When a small hopping robot pitches forward, two passive supports under its front edge catch it and slide on over the floor. Both are the same piece, so 10 are needed a year.

Datum: the rear of two M2 holes, on the underside of the robot's plate; X forward, Z up, in mm.

- The second hole is at X 5. The screws come from above, and their nuts must be held from below without a spanner.
- The plate is flat and ends at X 12. A fin under it begins 5 behind the datum.
- The floor should be met about 33 ahead of the datum and 22.5 below it.
- Worst landing: 6 N on one support, square to the plate.
- The surface is a hard indoor floor with small joints. Nothing may catch on them, whether the robot moves forward or rocks back.

The support must reach out past the plate, take 6 N at its end and slide without catching. A curled hook does this in one piece.

I print it in PETG on its side, so the layers follow the curl and bending does not pull them apart. Supports hold up the narrow hook beside its wider foot.

The foot is 14.5 × 9 × 3 mm, with two hexagonal pockets, 1.5 mm deep, that keep the nuts from turning. From it runs a 5 × 3.6 mm section with rounded edges. It stays flat under the plate until just past the front edge, so the plate backs it up. There the load has a lever of about 20.5 mm, and 6 × 20.5 / 9.6 gives 13 MPa.

The hook then turns 70° down and curls through 212°. Its outer radius is 7 mm, which meets the floor as a smooth runner. The rounded tip ends high at the front of the curl and points up and back, clear of floor joints in both directions.

The part in build123d (millimetres):

```python
"""Balance hook. Passive front limb; its origin is the rear screw, on the face that lies under the plate."""

from collections import namedtuple
from build123d import *

Screw = namedtuple("Screw", "d pitch head key flats nut lock hole")
M2 = Screw(2, 0.4, 3.8, 1.5, 4, 1.6, 2.2, 2.4)
POCKET_PLAY, POCKET_DEPTH = 0.1, 1.5  # the nuts are drawn into these pockets, which keep them from turning
GRID = 5
HOOK_T, HOOK_W, HOOK_EDGE_R, HOOK_TIP_R = 3.6, 5, 1, 0.9
HOOK_RUN, HOOK_NECK_R, HOOK_NECK, HOOK_SHIN = 13, 13, 70, 7.5
HOOK_CURL_R, HOOK_CURL = 5.2, 212
FOOT_L, FOOT_W, FOOT_T = 14.5, 9, 3


def nut_pocket(size, turn=0):
    with BuildSketch() as pocket:
        RegularPolygon((size.flats + POCKET_PLAY) / 2, 6, major_radius=False, rotation=turn)
    return pocket.sketch


with BuildPart() as hook:
    with BuildSketch() as foot:
        with Locations((-FOOT_W / 2, 0)):
            Rectangle(FOOT_L, FOOT_W, align=(Align.MIN, Align.CENTER))
        fillet(foot.vertices().group_by(Axis.X)[0], FOOT_W / 2 - 1)
        fillet(foot.vertices().group_by(Axis.X)[-1], 2)
    extrude(amount=-FOOT_T)
    with BuildLine(Plane.XZ) as spine:
        run = Line((GRID + 3, -HOOK_T / 2), (HOOK_RUN, -HOOK_T / 2))
        neck = JernArc(run @ 1, run % 1, HOOK_NECK_R, -HOOK_NECK)
        shin = Line(neck @ 1, neck @ 1 + (neck % 1) * HOOK_SHIN)
        curl = JernArc(shin @ 1, shin % 1, HOOK_CURL_R, HOOK_CURL)
    with BuildSketch(Plane.YZ.offset(GRID + 3)):
        with Locations((0, -HOOK_T / 2)):
            RectangleRounded(HOOK_W, HOOK_T, HOOK_EDGE_R)
    sweep(path=spine.line)
    tip = Plane.XZ.from_local_coords(curl @ 1)
    fillet(hook.faces().sort_by_distance(tip)[0].edges(), HOOK_TIP_R)
    with Locations((0, 0), (GRID, 0)):
        Hole(M2.hole / 2, FOOT_T)
    with BuildSketch(Plane.XY.offset(-FOOT_T + POCKET_DEPTH)):
        with Locations((0, 0), (GRID, 0)):
            add(nut_pocket(M2, 30))
    extrude(amount=-FOOT_T, mode=Mode.SUBTRACT)

result = hook.part
```
